The top cutter's blades reach far beyond the robot, and this part supports just over their inner third. Datum: the inboard end and floor of the saddle that holds it.

- Saddle: channel 20.2 mm wide, rear lip 40 long. Two M5 socket screws pass down through part and saddle at x = 8 and 30.
- Drive plate behind the rear lip: two M5 screws at x = 6 and 34, at height 10.
- Fixed blade: lies at height 20, from x = 85 to 437. M5 bolts at x = 121 and 197, on the middle line.

A branch may pull the blade's tip back with 40 N. Cutting, and jams on wire, push the blade along x with up to 970 N; it must not creep. Blades and carrier should come off together for sharpening. Outdoor use. 20 a year.

The blade sits 20 mm above the saddle's floor in a 20.2 mm channel, so a 20 x 20 slotted profile fits directly. Its slots take nuts for the blade bolts and for the plate's screws. It is sawn to 215 mm, which carries the blade 18 mm past its second bolt.

The branch bends it with 40 N x 397 mm = 16 N m at the saddle's end. Over a section modulus of about 0.7 cm³ that is some 22 MPa.

Nuts in a slot hold along x by friction only. So 5.5 mm holes go through the core at 121 and 197, and the blade bolts' tips enter them. They stop the blade from creeping in a jam.

At 8 and 30 the screws get counterbores 9.2 mm wide and 7 deep. The slot is 6.1 deep, so the heads bear on the core and not on the slot's thin lips.

CAD program (OpenSCAD, mm):

```openscad
// Top carrier. x = 0 is its inboard end; y = z = 0 is the profile's axis, 10 above the saddle's floor.

$fn = 96;
eps = 0.01;

CLEAR_5 = 5.5;  // clearance hole
CELL = 20;
SLOT_OPEN = 6.2;
SLOT_LIP = 1.6;
SLOT_WIDE = 11;
SLOT_WALL = 3.4;
SLOT_DEEP = 6.1;
CORE_HOLE = 4.2;
PROFILE_R = 1.5;
CARRIER_X = 160;
CARRIER_L = 215;
CARRIER_BORE = 9.2;
CARRIER_SUNK = 7;
GUIDE_BOLTS = [36, 112];  // from the fixed blade's root; these two hold in the carrier, and their tips find holes in its core
BLADE_ROOT = 245;  // root of the fixed blade
CARRIER_BOLTS = [168, 190];  // places of the carrier's bolts

holes = [for (x = GUIDE_BOLTS) BLADE_ROOT + x - CARRIER_X];
sunk_holes = [for (x = CARRIER_BOLTS) x - CARRIER_X];

module slot() {
    half = CELL / 2;
    floor_half = SLOT_WIDE / 2 - (SLOT_DEEP - SLOT_WALL);
    side = [
        [SLOT_OPEN / 2, half + eps],
        [SLOT_OPEN / 2, half - SLOT_LIP],
        [SLOT_WIDE / 2, half - SLOT_LIP],
        [SLOT_WIDE / 2, half - SLOT_WALL],
        [floor_half, half - SLOT_DEEP]
    ];
    polygon(concat(
        [for (p = side) [-p[0], p[1]]],
        [for (i = [len(side) - 1 : -1 : 0]) side[i]]
    ));
}

// A slotted profile 20 x 20.
module profile_section() {
    difference() {
        offset(r = PROFILE_R)
            square(CELL - 2 * PROFILE_R, center = true);
        circle(d = CORE_HOLE);
        for (turn = [0, 90, 180, 270])
            rotate(turn) slot();
    }
}

difference() {
    rotate([90, 0, 90])
        linear_extrude(height = CARRIER_L)
            profile_section();

    for (x = concat(holes, sunk_holes))
        translate([x, 0, 0])
            cylinder(d = CLEAR_5, h = CELL + 2 * eps, center = true);

    for (x = sunk_holes)
        translate([x, 0, CELL / 2 - CARRIER_SUNK])
            cylinder(d = CARRIER_BORE, h = CARRIER_SUNK + eps);
}
```
